Three of these hold a brake's end plate at a set distance from its magnet, and guide the armature that moves between them. Datum: the magnet's pole face.

- Between pole face and end plate lie the armature, 6 mm, held within 0.01 mm, the friction disc, 5 mm, held within 0.02 mm, and an air gap of 0.2 mm, which must come right without adjustment.
- Magnet: 6 mm reamed seats, 3 mm deep. End plate: 6 mm holes, 4 mm deep. Where the sleeve enters, both have a 0.3 mm chamfer, which clears the 0.25 mm radius at the spigot's root.
- An M4 screw passes through each sleeve and clamps plate to magnet.
- The armature slides 0.2 mm along the sleeves, in slots 9.06 mm wide.
- Torque: 47 N m in all, at 49 mm radius, half of it from the armature and half from the plate.
- Beside a hot coil, dry.
- 9,000 a year.

The air gap is what armature and disc leave of the distance from pole face to end plate, so I put that distance on one piece: 11.2 mm from shoulder to shoulder, held within 0.02 mm. Armature and disc take 11 mm of it, and 0.2 mm remains. Their thicknesses count too: with 0.01 mm for the armature and 0.02 mm for the disc, the gap is held within 0.05 mm.

The sleeve is turned from free-cutting steel bar. Both ends are alike, so it fits either way round. Each has a spigot, 5.98 mm across and 2.5 mm long, which locates in its seat without touching the bottom, so the shoulders alone set the distance.

The 9 mm body leaves the armature 0.06 mm of play: free to slide, with little rattle. A 4.3 mm bore clears the screw.

The spigot's wall is 0.84 mm, a section of 13.6 mm². Shared by three, 47 N m is 320 N each, or 24 MPa in shear. If one sleeve took it all, it would see about 71 MPa, which this steel still bears. A black finish gives light protection.

CAD program (CadQuery, mm):

```python
"""Brake sleeve. z = 0 is the shoulder on the magnet's pole face, and the end plate lies toward -z. The spigots locate the plate sideways; the shoulders set its distance."""

import cadquery as cq

BRAKE_GAP = 0.2
DISC_T = 5
ARMATURE_T = 6
POST_D = 9
POST_BORE = 4.3
POST_SPIGOT = (6, 2.5)
POST_FIT = 0.02

POST_L, POST_SPIGOT_R, POST_LEAD = DISC_T + ARMATURE_T + BRAKE_GAP, (POST_SPIGOT[0] - POST_FIT) / 2, 0.3
POST_END = [(POST_SPIGOT_R - POST_LEAD, POST_SPIGOT[1]), (POST_SPIGOT_R, POST_SPIGOT[1] - POST_LEAD), (POST_SPIGOT_R, 0), (POST_D / 2 - 0.2, 0), (POST_D / 2, -0.2)]

end = [(POST_BORE / 2, POST_SPIGOT[1]), *POST_END]

result = (
    cq.Workplane("XZ")
    .polyline(end + [(r, -POST_L - z) for r, z in end[::-1]])
    .close()
    .revolve(360, (0, 0, 0), (0, 1, 0))
    .edges("%CIRCLE")
    .filter(
        lambda e: abs(e.radius() - POST_SPIGOT_R) < 0.01
        and min(abs(e.Center().z), abs(e.Center().z + POST_L)) < 0.01
    )
    .fillet(0.25)
)
```
